This part carries a 32 A, 400 V plug's live pins into the socket. Sizes are in mm from its mouth; the key is at the bottom.

- Socket: shroud 63.4 outside, at least 55.6 inside, 45 deep; key 6 wide.
- Five pins on a 30.3 circle, earth (8) at the bottom, others 6. Seats 0.4 larger run from 53 to 60, then 9.5 barrels to 76.5. Their 6 mm screw heads, at 65.5 and 72, face outward.
- Retainer: lands at 78; its 3.5 x 13 screw enters on the axis from 61.
- Housing: meets at 48.5. Four claws, 4 deep, inner radius 30.9, close through 45° to 45-67° and 112-140° either side of the top; one runs on to about 150°, as the latch's catch. Seal bore 60.6, for a 57 x 2 O-ring.
- Latch: 2 thick, 28 below the axis, stem 3.6 wide; its nose moves 2.1 inward at the tip.
- 150 N on one pin; 850 °C glow wire; 200,000 a year.

The shroud, floor and terminal walls all draw along one axis, so I mould them as one piece in PA6 V0, which suits the glow-wire demand. Side slides form the key, bayonet, O-ring groove and latch pocket.

The shroud's bore opens from 55.6 to 56.8 mm at the mouth, so the core draws and the bore keeps to the socket's limit, but for a 0.4 mm fillet at the floor. The key is hollowed to a 2.4 mm web to avoid a thick lump.

Each pin seat is pressed 0.08 mm into a boss; the 3.5 mm floor helps to keep the pin upright. The barrel's shoulder lands on the boss, which takes pulls. Keyhole walls surround the barrels and open outward for the screws. They are 1.6 mm thick at the foot and about 1 mm at the top, after draft on both faces.

A central stub takes the retainer's screw. The bayonet rib has end walls that fix the closed angle. Steps in the latch pocket back the nose when someone twists the housing. A small tab under the collar clears the housing's rim.

The model, in CadQuery:

```python
"""Front body, built about z, which runs from its mouth to the cable end; x points up, so the key is at -x."""

import cadquery as cq
from math import cos, radians, sin, sqrt, tan

WALL = 2.5
EDGE_R = 0.4
PLAY = 0.2
PRESS = 0.08
DRAFT = 0.6
SLOPE = tan(radians(DRAFT))
SHROUD_R, SHROUD_L = 63.4 / 2, 46
BORE_R, MOUTH_R = 55.6 / 2, 56.8 / 2
PIN_CIRCLE_R, PIN_L, PIN_D, EARTH_D = 30.3 / 2, 45, 6, 8
POLES = [180 + 72 * k for k in range(5)]  # earth first, next to the key
KEY_W, KEY_L, KEY_REACH, KEY_END, KEY_WEB = 6, 13, 38.3, 1.5, 2.4
COLLAR_R, JOINT = 34.5, SHROUD_L + WALL
TAB_W, TAB_T, TAB_REACH = 8, 3.2, 40.7
BARREL_D = 9.5
BARREL_FROM = 60
SEAT_FROM = 52
SEAT_STEP = 0.2
BOSS_R = 5.8
GUARD_WALL, GUARD_PLAY, GUARD_REACH, GUARD_TO, CHANNEL_W = 1.6, 0.1, 25, 78, 6.2
CUP_FROM = 61
FIXING_L = 13
PILOT_D = 2.8
STUB_R = 4
TWIST, UPPER_CLAW, LOWER_CLAW, CATCH_TO = 45, (45, 67), (112, 140), 151  # degrees; uneven, so that it fits one way only
NEAR_CLAWS = [(-end, -start) for start, end in (UPPER_CLAW, LOWER_CLAW)]
CLAW_R = 30.9
CLAW_L = 4
CLAW_PLAY = 0.1
BELL_BORE_R = 32.4
SPIGOT_BORE_R = 27
SPIGOT_L = 14
RIB_TO = 6.6
RING_CORD = 2
RING_AT = 11.4
GROOVE_R, GROOVE_W, SEAL_BORE_R = 28.6, 2.8, 30.3
LATCH_R = 28
LATCH_AT = RIB_TO / 2
LATCH_T = 2
LATCH_PLAY = 0.35
NOSE_FROM = 12
NOSE_W = RIB_TO - 2 * PLAY
STEM_W = 3.6
TUNNEL_FROM, TUNNEL_TO, POCKET_FLOOR, POCKET_WALL = -9.5, -2, 23.7, 1.6


def polar(r, angle):
    return r * cos(radians(angle)), r * sin(radians(angle))


def rims(part, *places):
    """The round edges at these (radius, height)."""
    return part.edges("%CIRCLE").filter(
        lambda edge: any(abs(edge.radius() - r) + abs(edge.Center().z - z) < 1e-3 for r, z in places))


def block(x0, x1, y0, y1, z0, z1):
    return cq.Workplane("XY", origin=(x0, y0, z0)).box(x1 - x0, y1 - y0, z1 - z0, centered=False)


def sector(r0, r1, z0, z1, start, end):
    return (
        cq.Workplane("XZ")
        .polyline([(r0, z0), (r1, z0), (r1, z1), (r0, z1)]).close()
        .revolve(end - start, (0, 0, 0), (0, 1, 0))
        .rotate((0, 0, 0), (0, 0, 1), start)
    )


def tongue(width, reach, start, length):
    """The key or the tab under the shroud."""
    return (
        cq.Workplane("XY", origin=(-SHROUD_R, 0, start))
        .slot2D(2 * (reach - SHROUD_R), width)
        .extrude(length)
        .faces("|Z").edges().fillet(EDGE_R)
        .cut(cq.Workplane("XY").circle(SHROUD_R - 1).extrude(GUARD_TO, both=True))
    )


def keyhole(plane, wall, reach):
    """Outline round a terminal barrel and its screws."""
    r, w, length = BARREL_D / 2 + GUARD_PLAY + wall, CHANNEL_W / 2 + wall, reach - PIN_CIRCLE_R
    x = sqrt(r ** 2 - w ** 2)
    return (
        plane.moveTo(x, -w).lineTo(length, -w).lineTo(length, w).lineTo(x, w)
        .threePointArc((-r, 0), (x, -w)).close()
    )


def latch_pocket():
    """Room for the latch's barbs, the tunnel that holds its root, and room for its stem and its nose."""
    def room(outer, inner, y0, y1, width):
        return block(-outer, -inner, y0, y1, JOINT + LATCH_AT - width / 2, JOINT + LATCH_AT + width / 2)
    return [room(COLLAR_R, LATCH_R - LATCH_T, -COLLAR_R, TUNNEL_FROM, NOSE_W + 2 * PLAY),
            room(LATCH_R, LATCH_R - LATCH_T, TUNNEL_FROM, TUNNEL_TO, STEM_W),
            room(COLLAR_R, POCKET_FLOOR, TUNNEL_TO, NOSE_FROM, STEM_W + 2 * PLAY),
            room(COLLAR_R, POCKET_FLOOR, NOSE_FROM - LATCH_PLAY, COLLAR_R, NOSE_W + 2 * PLAY)]


def claw_xs(start, end, side=1):
    """The x of a claw's inner and outer edge, on the far (1) or near (-1) side."""
    return [x for r in (CLAW_R - PLAY, BELL_BORE_R + PLAY) for x, y in (polar(r, a) for a in range(start, end + 1)) if y * side > 0]


def bayonet_rib():
    """The rib that the housing's claws turn under, with two end walls, and a gap for each claw along the slides' pull."""
    root, crest, under = CLAW_R - 1, BELL_BORE_R - PLAY, JOINT + CLAW_L + CLAW_PLAY
    rib = sector(root, crest, under, JOINT + RIB_TO, 0, 360)
    for start, _ in (UPPER_CLAW, NEAR_CLAWS[1]):
        rib = rib.union(sector(root, crest, JOINT, under, start - TWIST, start))
    for start, end in (UPPER_CLAW, (LOWER_CLAW[0], CATCH_TO), *NEAR_CLAWS):
        for side in (1, -1):
            if xs := claw_xs(start + TWIST, end + TWIST, side):
                rib = rib.cut(block(min(xs) - 2 * PLAY, max(xs) + 2 * PLAY, *sorted((0, side * COLLAR_R)), 0, GUARD_TO))
    return rib


step, end, land = JOINT + RIB_TO, JOINT + SPIGOT_L, SEAL_BORE_R - PLAY

# Shroud, floor, collar, the spigot with its O-ring groove, and the stub for the retainer's screw
body = (
    cq.Workplane("XZ")
    .polyline([
        (MOUTH_R, 0), (SHROUD_R, 0), (SHROUD_R, SHROUD_L), (COLLAR_R, SHROUD_L), (COLLAR_R, JOINT),
        (CLAW_R - PLAY, JOINT), (CLAW_R - PLAY, step), (land, step + 1), (land - PLAY / 2, end),
        (SPIGOT_BORE_R + SPIGOT_L * SLOPE, end), (SPIGOT_BORE_R, JOINT), (STUB_R, JOINT), (STUB_R - PLAY, CUP_FROM),
        (PILOT_D / 2, CUP_FROM), (PILOT_D / 2 - FIXING_L * SLOPE, JOINT), (0, JOINT), (0, PIN_L), (BORE_R, PIN_L),
    ])
    .close()
    .revolve(360, (0, 0, 0), (0, 1, 0))
)
body = rims(body, (SHROUD_R, 0), (SHROUD_R, SHROUD_L), (COLLAR_R, SHROUD_L), (BORE_R, PIN_L), (STUB_R, JOINT)).fillet(EDGE_R)
body = body.cut(
    cq.Workplane("XY", origin=(0, 0, JOINT + RING_AT - GROOVE_W / 2))
    .circle(GROOVE_R + RING_CORD).circle(GROOVE_R).extrude(GROOVE_W)
)

# Tab and key; the tab clears the bell's rim, and the key is hollowed from both sides
body = body.union(tongue(TAB_W, TAB_REACH, SHROUD_L, TAB_T).cut(sector(GROOVE_R, COLLAR_R + 2 * PLAY, JOINT, end, 90, 270)))
body = body.union(tongue(KEY_W, KEY_REACH, 0, KEY_L))
body = body.cut(
    cq.Workplane("XY", origin=(0, 0, KEY_END))
    .circle(TAB_REACH).circle(SHROUD_R).extrude(KEY_L - 2 * KEY_END)
    .cut(cq.Workplane("XY").box(2 * TAB_REACH, KEY_WEB, 2 * KEY_L))
)

# A keyhole wall round each terminal; the pin is pressed into the boss at its bottom, and the floor steadies it
pole = cq.Workplane("XY", origin=(PIN_CIRCLE_R, 0, JOINT))
guard_l = GUARD_TO - JOINT
spread = guard_l * SLOPE
guard = keyhole(pole, GUARD_WALL, GUARD_REACH).extrude(guard_l, taper=DRAFT)
channel_foot = keyhole(pole, 0, GUARD_REACH + PLAY)
channel = keyhole(channel_foot.workplane(offset=guard_l), spread, GUARD_REACH + PLAY + spread).loft()
boss = pole.circle(BOSS_R).extrude(BARREL_FROM - JOINT, taper=DRAFT)
guard = guard.cut(channel).union(boss)
for angle, pin_d in zip(POLES, [EARTH_D] + 4 * [PIN_D]):
    body = (
        body.union(guard.rotate((0, 0, 0), (0, 0, 1), angle))
        .copyWorkplane(cq.Workplane("XY", origin=(0, 0, BARREL_FROM)))
        .pushPoints([polar(PIN_CIRCLE_R, angle)])
        .cboreHole(pin_d + PRESS, pin_d - PRESS + 2 * SEAT_STEP, BARREL_FROM - SEAT_FROM)
    )

# Bayonet rib, and the latch's pocket, walled off from the terminals; its steps back the nose against a twist
body = body.union(bayonet_rib())
top = JOINT + RIB_TO + POCKET_WALL
body = body.union(
    block(-GROOVE_R, POCKET_WALL + LATCH_T - LATCH_R, -GROOVE_R, 0, JOINT, top)
    .union(block(-GROOVE_R, POCKET_WALL - POCKET_FLOOR, TUNNEL_TO - POCKET_WALL, GROOVE_R, JOINT, top))
    .intersect(cq.Workplane("XY").circle(GROOVE_R).extrude(end))
)
for room in latch_pocket():
    body = body.cut(room)

result = body
```
